This is the bottom of a broth kettle that holds up to 42 L of salty liquid at the boil, is heated from below through a jacket joined to its dry side, and is wiped by a rotating scraper. From the kettle's axis and the wetted floor, the cylindrical wall above is 475 mm outside and 2 mm thick and starts 140 mm up, and a drain pipe of 38 mm outside diameter leaves at the centre. A ladle cup 110 mm wide, with a bottom edge rounded to 35.5 mm, comes down with its axis 115 mm off centre until its underside is 9 mm above the floor, and should leave little behind; 120 bases are needed a year.

Hot salt broth calls for 316. The shape is round and has one profile, so it is spun from 2 mm sheet in two stages over formers, which 120 a year pay for easily, and then polished.

The ladle sets the knuckle. With an inside radius of 130 mm the lowered cup clears the dish by about 4 mm. A 150 mm knuckle would touch it. A much tighter one would leave a corner of broth outside the cup's reach and a sharper bend for the wiper to follow.

The floor is flat out to 105 mm from the axis. Above the knuckle, 10 mm of straight wall brings the edge to 140 mm, where it meets the cylinder at the same diameter and thickness for a butt weld. The central hole is 38.2 mm, so the drain pipe slips in before welding.

CAD program (build123d, mm):

```python
"""Kettle base."""

from functools import cache
from build123d import *

Z = Vector(0, 0, 1)
WELD_PLAY = 0.2
KETTLE_D, KETTLE_WALL = 475, 2
KNUCKLE_R = 130
DISH_H = 140
DRAIN_D = 38


def outline(*corners, plane=Plane.XY, corner=fillet):
    """A closed sketch through (x, y), or (x, y, size) where the corner is rounded or chamfered."""
    with BuildSketch() as sketch:
        Polygon(*[c[:2] for c in corners], align=None)
        for x, y, size in (c for c in corners if len(c) == 3):
            corner(sketch.vertices().sort_by_distance((x, y, 0))[0], size)
    return plane * sketch.sketch


def folded(path, t, radius=None, plane=Plane.XY):
    """The section of a sheet that lies to the left of the path; a third number in a point is that bend's own inside radius."""
    points = [Vector(*p[:2]) for p in path]
    ways = [(b - a).normalized() for a, b in zip(points, points[1:])]
    near, far = [], []
    for given, point, before, after in zip(path, points, ways[:1] + ways, ways + ways[-1:]):
        across = point + Z.cross(before + after) * (t / (1 + before.dot(after)))
        turn, r = before.cross(after).Z, given[2] if len(given) == 3 else radius or t
        radii = ((), ()) if abs(turn) < 1e-6 else ((r + t,), (r,)) if turn > 0 else ((r,), (r + t,))
        near.append((point.X, point.Y, *radii[0]))
        far.append((across.X, across.Y, *radii[1]))
    return outline(*near, *far[::-1], plane=plane)


@cache
def make_kettle_base():
    with BuildPart() as base:
        revolve(folded([((DRAIN_D + WELD_PLAY) / 2, -KETTLE_WALL), (KETTLE_D / 2, -KETTLE_WALL, KNUCKLE_R), (KETTLE_D / 2, DISH_H)], KETTLE_WALL, plane=Plane.XZ), Axis.Z)
    return base.part


result = make_kettle_base()
```
